In a microscope's fine focus, a collar fixed to a horizontal screw travels and rotates with it. This part turns that travel into a much smaller lift of the tube. Positions are from its pivot axis, at mid travel.

- Pivot: steel shoulder 4 mm in diameter, 6 mm long between seat and head.
- Input: flat face of a 15 mm collar, 2.5 mm to the right of the pivot, moving 4.5 mm each way. The collar's axis lies 28 mm below the pivot, and its 6 mm screw must not be touched.
- Output: flat underside of a 9 mm pin foot, centred 2 mm to the right and 5.8 mm above the pivot. It must rise and fall 1 mm each way.
- Load: about 20 N down from the pin. A spring keeps everything in contact.
- Greased, sliding contact at both ends.
- 20,000 a year.

Nine millimetres in and two out ask for a ratio of 4.5. The long leg reaches 22.5 mm below the pivot, the short one 5 mm to the side. Twenty newtons at the pin become 20 x 5/22.5 = 4.4 N at the collar.

Both ends are round, 1.5 mm radius at the toe and 2 mm at the nose, so they roll and slide on the flat faces as the lever swings about 11.5 degrees each way. The toe's lowest point stays about 0.6 mm clear of the screw.

The whole shape is one flat profile, 5.8 mm thick, which suits pressing and sintering in steel: the die forms both working curves without machining. Only the bore is finished afterwards, to 4.1 mm. The thickness leaves 0.2 mm of side play on the 6 mm shoulder. An 8 mm hub surrounds the bore.

The part in FreeCAD (millimetres):

```python
"""Lever."""

import FreeCAD as App
import Part
from FreeCAD import Vector

COLLAR_Y = 0.5
LEVER_Y = -2
LEVER_T = 5.8
LEVER_LONG = 22.5
LEVER_SHORT = 5
LEVER_RISE = 3.8
LEVER_PIN_D = 4
LEVER_BORE = 4.1
LEVER_TOE_R = 1.5
LEVER_NOSE_R = 2

LEVER_TOE = Vector(COLLAR_Y + LEVER_TOE_R - LEVER_Y, -LEVER_LONG, 0)
LEVER_NOSE = Vector(LEVER_SHORT, LEVER_RISE, 0)

outline = Part.makePolygon([
    Vector(0.5, 0, 0),
    Vector(LEVER_TOE.x - 0.9, LEVER_TOE.y, 0),
    Vector(LEVER_TOE.x + LEVER_TOE_R, LEVER_TOE.y, 0),
    Vector(LEVER_SHORT + LEVER_NOSE_R, LEVER_RISE, 0),
    Vector(LEVER_SHORT, LEVER_RISE + 1, 0),
    Vector(1, 3, 0),
    Vector(0.5, 0, 0),
])
arm = Part.Face(outline).extrude(Vector(0, 0, LEVER_T))

toe = Part.makeCylinder(LEVER_TOE_R, LEVER_T, LEVER_TOE)
# turned so that the cylinder's seam lies inside the arm
nose = Part.makeCylinder(LEVER_NOSE_R, LEVER_T, LEVER_NOSE)
nose.rotate(LEVER_NOSE, Vector(0, 0, 1), -90)
hub = Part.makeCylinder(LEVER_PIN_D, LEVER_T)
bore = Part.makeCylinder(LEVER_BORE / 2, LEVER_T + 2, Vector(0, 0, -1))

lever = arm.multiFuse([toe, nose, hub]).cut(bore).removeSplitter()

result = lever
Part.show(result)
```
